Twelve small magnets spin round the stator of a drone motor. This part holds them against being thrown outward and closes their magnetic circuit.

Taking z = 0 at its lower face, in mm:
- Magnets: outer faces on a 6.33 radius, 2.3 high, from z = 0.5 to 2.8, glued in, 0.03 g each, with their mass near 6 radius.
- Flux: about 6 µWb per pole (1.05 T over a magnet's face of 2.5 × 2.3), half passing to each neighbour.
- Above: a cap with a rim 13.5 across closes the end at z = 3.4. Its 12.72 spigot reaches 1.1 down inside, the last 0.5 as teeth between the magnets, and must start without scraping.
- Speed: 60,000 rpm in flight, up to 117,000 rpm on a full battery with no propeller fitted.
- The gap between magnets and stator is only 0.2, so the bore must run true.
- Room air, sometimes damp.
- Quantity: 80,000 a year.

It has to be magnetic as well as strong, which points to plain mild steel. Tube is close to the finished shape, so the ring is turned and bored from it in one chucking, then blackened against rust.

The bore is 12.7 mm, 0.02 under the cap's spigot for a press fit, with a 0.15 mm chamfer at the upper end to start it. The outside is 13.7 mm, which leaves a wall of 0.5 mm. It stands 0.1 mm proud of the cap's rim all round, and there is room for that round the motor.

The flux sets that wall. An outside flush with the cap's rim leaves only 0.4 mm, which is too thin: 3 µWb/(0.4 × 3.4 mm²) = 2.2 T, and mild steel saturates at about 2 T, so some of the flux would leak out of the ring and be lost to the motor. With 0.5 mm it is 3 µWb/(0.5 × 3.4 mm²) = 1.8 T.

At 117,000 rpm each magnet pulls 0.00003 × 12,252² × 0.006 = 27 N. Twelve of them put 12 × 27/(2π × 1.7 mm²) = 30 MPa of hoop stress in the ring, and its own mass adds 51 MPa. That is 81 MPa against a yield of 235, before the press fit's own stress at the upper end, which is to be tested.

The model, in OpenSCAD:

```openscad
// Flux ring.

$fn = 96;

BELL_D = 13.7;  // leaves a wall of 0.5, which the flux needs
RING_BORE = 12.7;
RING_H = 3.4;
RING_LEAD_IN = 0.15;

module ring(outside, inside, height, lead_in) {
    rotate_extrude()
        polygon([
            [inside / 2, 0],
            [outside / 2, 0],
            [outside / 2, height],
            [inside / 2 + lead_in, height],
            [inside / 2, height - lead_in]
        ]);
}

ring(BELL_D, RING_BORE, RING_H, RING_LEAD_IN);
```
